- Carries the power switchgear in a cart's control drawer, so that it can be assembled on the bench and dropped in.
- Datum: the middle of four M6 posts that stand 206 mm apart front to back and 526 mm across. Places are given as toward the front / across.
- Two motor controllers at 0 / -190 and 0 / -60, holes 164 x 104.
- Two contactors at -55 / 160 and 55 / 160, holes 42 mm to front and back.
- A charging fuse at -20 / 243, holes at 55 mm, and a control fuse at 62 / 208, holes at 29 mm, both front and back.
- All these have 6 mm feet and M5 x 12 screws.
- A circuit board at 30 / 62 on four pressed-in standoffs, 130 x 80, needing 4.2 mm holes.
- The drawer measures 306 x 576 mm inside. The top edge of its front folds in and leaves an opening of 246 mm front to back. The posts' middle lies 128 mm from the back wall.
- Gear about 5 kg; the cart jolts over sills. 60 a year.

Once the plate is in the drawer nobody can reach its underside, so every device screws into a thread in the plate itself. That sets the thickness. An M5 x 12 screw passes a 6 mm foot and has 6 mm left, so 6.35 mm plate uses all of it and nothing sticks out below. It is also stiff enough to lift out fully loaded by its edges.

The outline is 230 x 550 mm with 5 mm corners. That leaves 12 mm beyond the posts' centres and still drops into the drawer with 13 mm free at each side and at the back, and 3 mm at the front's folded edge. Four 6.6 mm holes take the post screws.

Sixteen M5 threads hold the controllers, contactors and fuses, and four 4.2 mm holes take the board's standoffs. The blank is laser-cut from S235 and the small holes are drilled and tapped in a jig. Zinc plating protects it without filling the threads as paint would.

The part in OpenSCAD (millimetres):

```openscad
// Backplate. The middle of the posts lies at x = 450, y = 0; x runs toward the front, y across, and the underside lies on z = 0.

$fn = 96;

MOUNT_T = 6.35;
BACKPLATE_X = 450;
BACKPLATE = [230, 550];
CORNER_R = 5;
POSTS = [206, 526];
CONTROLLERS = [[450, -190], [450, -60]];
CONTROLLER_SCREWS = [164, 104];
CONTACTORS = [[395, 160], [505, 160]];
CONTACTOR_SCREW = 42;
FUSE_AT = [430, 243];
FUSE_SCREW = 55;
CONTROL_FUSE_AT = [512, 208];
CONTROL_FUSE_SCREW = 29;
BOARD_AT = [480, 62];
BOARD_SCREWS = [130, 80];

module holes(d, places) {
    for (p = places) translate(p) circle(d = d);
}

function grid(size, at = [0, 0]) =
    [for (i = [-1, 1], j = [-1, 1]) at + [i * size[0], j * size[1]] / 2];

// Two screws, each off to one side of the middle along x
function pair(at, off) = [for (way = [-1, 1]) at + [way * off, 0]];

CONTROLLER_HOLES = [for (at = CONTROLLERS, p = grid(CONTROLLER_SCREWS, at)) p];
SWITCHGEAR_HOLES = concat(
    [for (at = CONTACTORS, p = pair(at, CONTACTOR_SCREW)) p],
    pair(FUSE_AT, FUSE_SCREW),
    pair(CONTROL_FUSE_AT, CONTROL_FUSE_SCREW)
);

module rounded_rectangle(size, r) {
    offset(r = r) square(size - 2 * [r, r], center = true);
}

linear_extrude(height = MOUNT_T)
    difference() {
        translate([BACKPLATE_X, 0]) rounded_rectangle(BACKPLATE, CORNER_R);
        holes(6.6, grid(POSTS, [BACKPLATE_X, 0]));
        holes(5, concat(CONTROLLER_HOLES, SWITCHGEAR_HOLES));
        holes(4.2, grid(BOARD_SCREWS, BOARD_AT));
    }
```
